- Lower half of a robotic mower's sealed body; carries everything else. Datum: ground under the drive axle's middle, nose −y, z up, mm.
- Lid's underside at z152.3, on 3 mm cord; screws (±72,−410), (±126,−392), (±134,−322/−235/−140/−58/58), (±68,116).
- Drive units: 58 mm spigots, faces x±132, y0, z105; screws ±29 square.
- Cutter cup, 80 mm, slides 40 mm upright at (0,−240), its shield rising to z87; bellows ring under the floor, eight screws on radius 80.
- Height cam round the cup's tower, foot z126, carries the cup's two lugs; its driver, held in the lid, has its underside at z192.
- Caster bushes, 10 mm, at (±100,−374), z95–123; inside, a rubber cap on each tower's 16 mm top keeps water out.
- Battery 110×70×32 from below, centred (0,−66). Its leads pass through the bay's roof into the body, so a cover with a gasket seals the bay; six screws (0/±56,−117/−15).
- Main board 190×130, centred (0,−15), z134.
- Bumper hangs at (±106,−298/−150), (0,−386), top z107, and moves back 6 mm; its springs bear at (±54,−356), its magnets rise to z114 at (±24,−368).
- Four Hall boards: two over the casters, z137; two over the bumper's magnets, z121.
- Front and rear trims: screws (±30,−410), (±134,−359), (±26,116), (±122,104), z133.
- Load: 230 N on one wheel, 43 mm outside its port.
- IP56, fertiliser. 100,000 a year.

Many interfaces at 100,000 a year call for one moulding. I choose PP-GF30: stiff enough for the wheel loads, cheap, and untouched by fertiliser. Walls are 3.5 mm.

The floor has two levels. At z110 it clears the cutter's shield, which rises to z87. Behind y−126 it drops to z58 for drives and battery. The battery bay is a pocket open downward, so a battery change never disturbs the lid's seal.

On the rim two ribs, 2.3 mm high and 4 mm apart, hold the cord and set its squeeze at 23%. The lid seats on them, so tightening harder doesn't crush the seal. Two pointed dowels guide the lid.

The cup slides in a tower 92 mm tall. Its bore tapers by 0.5° with the draft. Crossed gussets stiffen the caster towers. The board's towers are cored from below to keep their walls thin. Only the two side ports need slides.

CAD program (CadQuery, mm):

```python
"""Tub."""

from math import cos, radians, sin, tan
import cadquery as cq

THIN = 2.5
HEAVY = 3.5
DRAFT, FINE_DRAFT = 1.5, 0.6
BOSS = 8
PILOT = 3.3
SMALL_BOSS = 6.5
SMALL_PILOT = 2.3
BOARD = 1.6
SIDES = (1, -1)  # left, right
AXLE_Z = 105
SKIRT_Z = (61, 70, 107)
SKIRT_GUIDES = [(106, -298), (106, -150)]
TONGUE_GUIDE = (0, -386)  # holds the bumper's nose up, and its springs on their seats
BUMP, BUMP_SPRING_X, BUMP_SPRING_Y, BUMP_MAGNET = 6, 54, (-386, -356), (24, -368, 114)
FASCIA_MOUNTS, APRON_MOUNTS, MOUNT_Z = [(30, -410), (134, -359)], [(26, 116), (122, 104)], 133
TUB_W, TUB_FRONT, TUB_BACK, TUB_R, TUB_STEP = 244, -398, 104, 30, -126
TUB_L, TUB_Y = TUB_BACK - TUB_FRONT, (TUB_BACK + TUB_FRONT) / 2
RIM_Z = 150
RIM_W = 17
SEAL_GAP = 2.3
FLOOR_Z, KEEL_Z = 110, 58
RIM_SCREWS = [(72, -410), (126, -392), (134, -322), (134, -235), (134, -140), (134, -58), (134, 58), (68, 116)]
LID_Z = RIM_Z + SEAL_GAP
DOWELS, DOWEL_D = [(133.5, -278), (133.5, 20)], 5
BAY_W = 112
BAY_L = 78
BAY_Y = -66
BAY_TOP = 90
BAY_SCREWS = [(x * BAY_W / 2, BAY_Y + y * (BAY_L / 2 + 12)) for x in (-1, 0, 1) for y in SIDES]
MAIN_Y = -15
MAIN_Z = 134
MAIN_SCREWS = [(x * 88, MAIN_Y + y * 58) for x in SIDES for y in SIDES] + [(0, MAIN_Y + 58), (-10, MAIN_Y - 58)]  # the last stands beside the battery plug
HALL_SCREW = 15
GEAR_X = 132
PORT_D, PORT_SCREW = 58, 29
CUTTER_Y = -240
CUT_Z = 40
CUT_RANGE = 20
CUP_D = 80
CUP_TOP = 128
LUG_D = 8
GUIDE_Z = (100, 191.9)
CAM_Z = 126
BELLOWS_SCREW_R = 80
CASTER_X = 100
CASTER_Y = -374
CASTER_TOWER = (96, 122)
BUSH_SEAT_R = 4.98
LIFT_HALL_Z = 137
BUMP_HALL_Z = 121


def both(places):
    """Places on the left side, then their mirror images."""
    return [(side * x, *rest) for side in SIDES for x, *rest in places]


def polar(r, angle, y=0):
    return r * cos(radians(angle)), y + r * sin(radians(angle))


def lean(height, draft=DRAFT):
    return abs(height) * tan(radians(draft))


def group(shapes):
    """Several solids on one workplane."""
    return cq.Workplane().newObject(shapes)


def post(at, d, tip, root, draft=FINE_DRAFT):
    """An upright round of diameter d at the height tip, which widens by its draft toward the height root."""
    height = abs(root - tip)
    start, way = cq.Vector(at[0], at[1], tip), cq.Vector(0, 0, root - tip)
    if draft:
        return cq.Solid.makeCone(d / 2, d / 2 + lean(height, draft), height, start, way)
    return cq.Solid.makeCylinder(d / 2, height, start, way)


def hole(at, d, start, end):
    return post(at, d, start, end, 0)


def rod(at, way, d, length):
    return cq.Solid.makeCylinder(d / 2, length, cq.Vector(*at), cq.Vector(*way))


def pad(at, w, l, r, root, tip, draft=DRAFT):
    """An upright rounded block, w by l at the height root, which narrows by its draft toward the height tip."""
    plane = cq.Plane((at[0], at[1], root), (1, 0, 0), (0, 0, tip - root))
    outline = cq.Sketch().rect(w, l)
    if r:
        outline = outline.vertices().fillet(r).reset()
    return cq.Workplane(plane).placeSketch(outline).extrude(abs(tip - root), taper=draft).val()


def turned(profile):
    """A profile of (radius, z) revolved about z."""
    return cq.Workplane("XZ").polyline(profile).close().revolve(360, (0, 0, 0), (0, 1, 0)).val()


SKIRT_POSTS = both(SKIRT_GUIDES) + [TONGUE_GUIDE]
CUTTER = (0, CUTTER_Y)
MIDDLE = (0, TUB_Y)
BAY = (0, BAY_Y)
CASTERS = both([(CASTER_X, CASTER_Y)])
BELLOWS_SCREWS = [polar(BELLOWS_SCREW_R, 22.5 + 45 * k, CUTTER_Y) for k in range(8)]
PORT_SCREWS = [(u * PORT_SCREW, v * PORT_SCREW) for u in SIDES for v in SIDES]
LIFT_HALLS = [cq.Location((x, y, LIFT_HALL_Z), (0, 0, 45 * x / abs(x))) for x, y in CASTERS]
BUMP_HALLS = [cq.Location((x, y - 4, BUMP_HALL_Z)) for x, y, _ in both([BUMP_MAGNET])]  # ahead of the magnets, where their field falls fastest
LUG_Z = CUT_Z + CUP_TOP - THIN  # axis of the cup's two lugs


def hall_screws(boards):
    return [(board * cq.Location((side * HALL_SCREW, 0, BOARD))).toTuple()[0] for board in boards for side in SIDES]


def rim(grow, root, tip, draft=0.0):
    """The tub's plan, grown outward."""
    return pad(MIDDLE, TUB_W + 2 * grow, TUB_L + 2 * grow, TUB_R + grow, root, tip, draft)


def tub_form(depth=0.0):
    return rim(-depth, RIM_Z - 1 + depth, KEEL_Z + depth, DRAFT).cut(pad((0, TUB_STEP - 200), 400, 400 + 2 * depth, 0, KEEL_Z - 10, FLOOR_Z + depth))


def bay_form(depth=0.0):
    return pad(BAY, BAY_W + 2 * depth, BAY_L + 2 * depth, 4 + depth, KEEL_Z - 1 + depth / 2, BAY_TOP + depth, 1)


def guide_bore():
    return post(CUTTER, CUP_D - 0.5, GUIDE_Z[0] - 1, GUIDE_Z[1] + 1, 0.5)


def bump_pockets(depth=0.0):
    """Rooms under the floor in which the bumper's magnets move."""
    return [pad((x, y + BUMP / 2), 20 + 2 * depth, 18 + BUMP + 2 * depth, 5 + depth, FLOOR_Z - 1 + depth, z + 1 + depth) for x, y, z in both([BUMP_MAGNET])]


def tub_hollows():
    """What is cored from below: the boards' towers, the magnets' pockets and the blind screw holes."""
    towers = [post(at, 5.5, MAIN_Z - 14, KEEL_Z - 1, 0.8) for at in MAIN_SCREWS] + [post(at, 2.8, LIFT_HALL_Z - 12.5, FLOOR_Z - 1, 1) for at in hall_screws(LIFT_HALLS)]
    return towers + bump_pockets() + [hole(at, PILOT, KEEL_Z - 1, KEEL_Z + 12) for at in BAY_SCREWS] + [hole(at, PILOT, FLOOR_Z - 8, FLOOR_Z + 12) for at in BELLOWS_SCREWS + SKIRT_POSTS]


def port_bore(side):
    return rod((side * 112, 0, AXLE_Z), (side, 0, 0), PORT_D, 30)


def make_tub():
    floor, keel, flange = FLOOR_Z + HEAVY, KEEL_Z + HEAVY, RIM_Z - HEAVY
    mounts = both(RIM_SCREWS + FASCIA_MOUNTS + APRON_MOUNTS)
    tub = group([tub_form()]).union(rim(RIM_W, RIM_Z, flange, DRAFT)).cut(group([tub_form(HEAVY)]))
    # Two ribs hold the cord seal; the lid seats on them and on the screw bosses
    for grow in (-1, 4.5):
        tub = tub.union(group([rim(grow + 1.5, RIM_Z, LID_Z).cut(rim(grow, RIM_Z, LID_Z))]))
    tub = tub.union(group([post(at, BOSS, MOUNT_Z, flange + 1) for at in mounts] + [hole(at, BOSS, RIM_Z, LID_Z) for at in both(RIM_SCREWS)]))
    tub = tub.cut(group([hole(at, PILOT, MOUNT_Z - 1, LID_Z + 1) for at in mounts]))
    # Two pointed dowels guide the lid down before the cam's posts meet their driver
    dowel = turned([(0, RIM_Z), (DOWEL_D / 2, RIM_Z), (DOWEL_D / 2 - 0.1, RIM_Z + 10), (1, RIM_Z + 14), (0, RIM_Z + 14)])
    tub = tub.union(group([dowel.translate((x, y, 0)) for x, y in DOWELS]))
    # Towers of the main board, and the battery bay, open downward, with ribs that place the pack
    tub = tub.union(group([bay_form(HEAVY)] + [post(at, 10.4, MAIN_Z, keel - 1, 0.8) for at in MAIN_SCREWS]))
    tub = tub.cut(group([bay_form(), hole((0, BAY_Y + 24), 14, BAY_TOP - 1, BAY_TOP + 5)]))
    tub = tub.union(group([pad((x * BAY_W / 2, BAY_Y + y * 28.4), 5, 2, 0, BAY_TOP + 1, KEEL_Z + 6, 0.5) for x in SIDES for y in SIDES]))
    tub = tub.union(group([post(at, BOSS, KEEL_Z + 14.5, keel - 1) for at in BAY_SCREWS]))
    # Guide tower of the motor cup, slotted for its lugs and its leads; its top carries the cam driver, its ribs the cam
    tub = tub.union(group([post(CUTTER, 86, GUIDE_Z[1], floor - 1, 0.5), post(CUTTER, 86, GUIDE_Z[0], floor - 1, 1)]))
    tub = tub.union(
        cq.Workplane("XY", origin=(0, CUTTER_Y, floor - 1))
        .polarArray(48, 0, 360, 6)
        .rect(12, 2.4)
        .extrude(CAM_Z - floor + 1, taper=DRAFT)
    )
    tub = tub.cut(guide_bore())
    low = LUG_Z - CUT_RANGE - LUG_D / 2 - 0.1
    tub = tub.cut(group([pad(CUTTER, 96, LUG_D + 1.3, 0, GUIDE_Z[1] + 1, low, 0.5)]))
    tub = tub.cut(group([pad((0, CUTTER_Y + 42), 10.5, 10, 0, GUIDE_Z[1] + 1, floor + 1, 0.5)]))
    # Caster towers on four gussets, with a seat for a bush at each end
    low, high = CASTER_TOWER
    tub = tub.union(group([post(at, 16, end, FLOOR_Z + 1.5, 1) for at in CASTERS for end in CASTER_TOWER]))
    gusset = (
        cq.Workplane("XY", origin=(0, 0, low + 1))
        .rect(18, 2.3)
        .workplane(offset=FLOOR_Z - low)
        .rect(40, 2.8)
        .loft(ruled=True)
        .val()
    )
    tub = tub.union(group([gusset.rotate((0, 0, 0), (0, 0, 1), a).translate((x, y, 0)) for x, y in CASTERS for a in (0, 90)]))
    seat = [(0, 0), (5.4, 0), (BUSH_SEAT_R, 0.6), (BUSH_SEAT_R, 9.5), (4.3, 9.5)]
    bore = turned([(r, low + z) for r, z in seat] + [(r, high - z) for r, z in seat[::-1]])
    tub = tub.cut(group([bore.translate((x, y, 0)) for x, y in CASTERS]))
    # Posts of the Hall boards
    halls = [(x, y, z - BOARD) for x, y, z in hall_screws(LIFT_HALLS + BUMP_HALLS)]
    tub = tub.union(group([post(at, SMALL_BOSS, at[2], floor - 1) for at in halls] + bump_pockets(THIN)))
    tub = tub.cut(group([hole(at, SMALL_PILOT, max(floor - 1, at[2] - 10), at[2] + 1) for at in halls] + [hole(at, SMALL_PILOT, MAIN_Z - 11, MAIN_Z + 1) for at in MAIN_SCREWS]))
    # On the floor: the bellows ring's bosses; under it: the bumper's guide posts and its spring seats
    tub = tub.union(group([post(at, BOSS, FLOOR_Z + 14.5, floor - 1) for at in BELLOWS_SCREWS + SKIRT_POSTS]))
    tub = tub.union(group([hole(at, BOSS, SKIRT_Z[2] - THIN - 0.1, FLOOR_Z + 1) for at in SKIRT_POSTS] + [ring(14, 18, SKIRT_Z[2] + 0.3, FLOOR_Z + 1).translate((x, y, 0)) for x, y in SKIRT_POSTS]))
    tub = tub.union(group([pad((side * BUMP_SPRING_X, BUMP_SPRING_Y[1] + 1.9), 9, 4, 0, FLOOR_Z + 1, FLOOR_Z - 10, 1) for side in SIDES]))
    tub = tub.cut(group(tub_hollows()))
    # Floor ribs
    tub = tub.union(group([pad((0, y), TUB_W - 7, 2, 0, floor - 1, floor + 6) for y in (CUTTER_Y - 100, CUTTER_Y + 104)] + [pad((0, y), TUB_W - 9, 2, 0, keel - 1, keel + 9) for y in (0, 72)]))
    # Ports of the two drive units, with a recess for the O-ring
    for side in SIDES:
        place = cq.Location((side * GEAR_X, 0, AXLE_Z), (0, side * 90, 0))
        bosses = [post((0, 0), PORT_D + 8, 0, -13, 1)] + [post(at, BOSS, 0, -13, 1) for at in PORT_SCREWS]
        holes = [hole((0, 0), PORT_D + 5, -1.5, 1)] + [hole(at, PILOT, -11, 1) for at in PORT_SCREWS]
        tub = tub.union(group([boss.moved(place) for boss in bosses]))
        tub = tub.cut(group([port_bore(side)] + [h.moved(place) for h in holes]))
    return tub


def ring(bore, outside, low, high):
    return turned([(bore / 2, low), (outside / 2, low), (outside / 2, high), (bore / 2, high)])


result = make_tub()
```
